A cabinet door needs a flat frame to shut on, set back in the doorway. Datum: the middle of the doorway.

- The doorway is 480 mm wide between square steel posts and 303 high between rails. The lower rail is put in after the frame, against its edge.
- The door's foam gasket is 432 × 253 outside and 6 wide. It must land on the frame all round, though the door may sit 0.5 mm low.
- The lock's tongue reaches 214 mm out from the middle and pulls on the frame's back with about 105 N.
- A wired plate, 400 wide and 194 high over its units, must pass through, with its underside 112.5 mm below the middle.
- IP54 with the door shut.
- Annual need: 300.

The window has to let the wired plate in and still leave a landing for gasket and lock. At 412 × 233 mm it gives the plate 6 mm each side and 4 mm below. The gasket's inner edge lies 4 mm outside the window, which is enough with the door 0.5 mm low. The lock's tongue overlaps the frame by 214 − 206 = 8 mm.

The frame is one flat piece of DC01, laser-cut, so the gasket crosses no joint. It is 3 mm thick.

Outside it measures 479 × 303. The half millimetre at each post lets it drop in between posts that welding has moved, and the gap is closed by the weld and sealer. No gap is needed in height, as the lower rail is laid against it afterwards. The window's corners have a 5 mm radius.

The model, in FreeCAD:

```python
"""Door seat."""

import FreeCAD as App
import Part
from FreeCAD import Vector

TOP = 490  # height of the cabinet's top above the ground
WIDTH = 560
TUBE = 40
PLATE_T = 15
SPAN = WIDTH - 2 * TUBE
SILL_Z, LINTEL_Z = 132, TOP - PLATE_T - TUBE  # the openings between the rails
OPENING_H = LINTEL_Z - SILL_Z
PANEL_GAP = 0.5
WALL_SIZE = (SPAN - 2 * PANEL_GAP, OPENING_H)
SEAT_T = 3
WINDOW = (SPAN - 68, OPENING_H - 70)
outside = WALL_SIZE
inside = WINDOW
t = SEAT_T
r = 5

strip = Part.makeBox(*outside, t, Vector(-outside[0] / 2, -outside[1] / 2, 0))
window = Part.makeBox(*inside, t, Vector(-inside[0] / 2, -inside[1] / 2, 0))
corners = [e for e in window.Edges if abs(e.Vertexes[0].Z - e.Vertexes[1].Z) > t / 2]
window = window.makeFillet(r, corners)

result = strip.cut(window)
Part.show(result)
```
